- Short horizontal member at the back of a machine guard. It ties two posts together and holds one end of a clear panel.
- The posts are 40 x 40, with 235 between their facing sides.
- Each post has a slot 8 wide down the middle of that side, behind lips 4.5 thick, and a 7 mm keyhole at the member's centre line.
- The inner post is bolted flat against the machine's column, which covers the far end of its keyhole.
- The panel's clip stands midway along the member, on the side towards the panel. Its foot needs an 8 mm slot to turn in.
- Load: the panel, people leaning on it, and the back of the guard, which has no feet and hangs on the column through these members. The upper right member also helps to carry the pendant's arm: the arm's plate lies on it, held by two M6 screws in hammer nuts in its top slot.
- The guard is taken apart for transport.
- Four to a machine, 80 a year, indoors.

The posts already offer a slot and a keyhole, so the simplest joint is a screw in the rail's own end. Stock 40 x 40 slotted profile in 6063-T6 has a core that takes an M8 thread, and a slot in every face for the panel's clip and the hammer nuts. It also lies flush with the posts.

The rail is sawn square to 235. The saw cut sets the distance between the posts, so no separate spacer or angle bracket is needed. Both ends are tapped M8, 20 deep. A 20 mm screw with its head behind the 4.5 lips enters by 15.5, nearly two diameters. One turn of a key through the post frees the joint for transport. At the inner post the column is in the key's way, so that post is unbolted and moved clear of the column first. The back of the guard has no feet, so it is propped before any of these screws or bolts is slackened.

The piece is the same from either end and on every side, so it cannot be fitted the wrong way round.

The model, in build123d:

```python
"""Rear rail, modelled upright: z runs along its length, from the middle of one end."""

from functools import cache
from build123d import *

COLUMN_HALF = 360
GRID, LIP, POST_WALL = 40, 4.5, 9
GUARD_HALF = 675
POST_X = GUARD_HALF - GRID
PORT = 13.16
PORT_DRILL = 11.8
MAIN = 20.96
MAIN_DRILL = 19
CORE = {3: 2.5, 4: 3.3, 5: 4.2, 6: 5, 8: 6.8, 10: 8.5, 12: 10.2, 16: 14, PORT: PORT_DRILL, MAIN: MAIN_DRILL}
RIGHT, LEFT, BACK, FRONT, UP, DOWN = (Vector(v) for v in ((1, 0, 0), (-1, 0, 0), (0, 1, 0), (0, -1, 0), (0, 0, 1), (0, 0, -1)))
CUT = Mode.SUBTRACT


def at(x=0, y=0, z=0, up=UP, along=None):
    """A place whose z axis points along up, and whose x axis points along `along`."""
    return Plane((x, y, z), along if along is not None else BACK if abs(up.X) > 0.1 else RIGHT, up).location


def both(v, middle=0):
    return (middle - v, middle + v)


def grid(xs, ys):
    return [(x, y) for x in xs for y in ys]


def corners(dx, dy, x=0, y=0):
    return grid(both(dx, x), both(dy, y))


def row(pitch, count, middle=0):
    return [middle + pitch * (k - (count - 1) / 2) for k in range(count)]


def on(points, z, up=UP):
    return [at(x, y, z, up) for x, y in points]


def facing(points, y, up=FRONT):
    return [at(x, y, z, up) for x, z in points]


def circles(d, points):
    with Locations(*points):
        Circle(d / 2, mode=CUT)


def disc(d, z0, z1, places=(Location(),), mode=Mode.ADD):
    with Locations(*[place * Pos(0, 0, (z0 + z1) / 2) for place in places]):
        Cylinder(d / 2, abs(z1 - z0), mode=mode)


def holes(d, depth, places):
    disc(d, -depth, 0, places, CUT)


REAR_RAIL_L = POST_X - COLUMN_HALF - GRID


@cache
def slotted_section(cols, rows):
    """Profile of cols x rows cells of 40, with a slot 8 in each outer face and an M8 core in each cell."""
    w, h = cols * GRID / 2, rows * GRID / 2
    half = [(4.1, 0), (4.1, LIP), (10, LIP), (10, 7.3), (5, 12.3)]
    with BuildSketch() as section:
        RectangleRounded(2 * w, 2 * h, 3)
        for turn, count, out in ((0, cols, h), (90, rows, w), (180, cols, h), (270, rows, w)):
            with Locations(*[Rot(0, 0, turn) * Pos(u, -out) for u in row(GRID, count)]):
                Polygon(*half, *[(-u, v) for u, v in half[::-1]], align=None, mode=CUT)
        circles(CORE[8], grid(row(GRID, cols), row(GRID, rows)))
        with Locations(*corners(w - 5, h - 5)):
            Rectangle(5, 5, mode=CUT)
        if rows == 2:
            end = [(w - 13.3, -12.3), (w - POST_WALL, -8), (w - POST_WALL, 8), (w - 13.3, 12.3)]
            for turn in (0, 90)[:cols]:
                Polygon(*end, *[(-u, -v) for u, v in end], align=None, rotation=turn, mode=CUT)
    return section.sketch


length = REAR_RAIL_L
keyholes = ()
rows = 1

with BuildPart() as piece:
    # The core is tapped at both ends; this rail has no keyholes of its own
    extrude(slotted_section(1, rows), length, UP)
    cores = grid([0], row(GRID, rows))
    holes(8, 20, on(cores, length) + on(cores, 0, DOWN))
    if keyholes:
        holes(7, GRID, facing(grid([0], keyholes), -GRID / 2))

result = piece.part
```
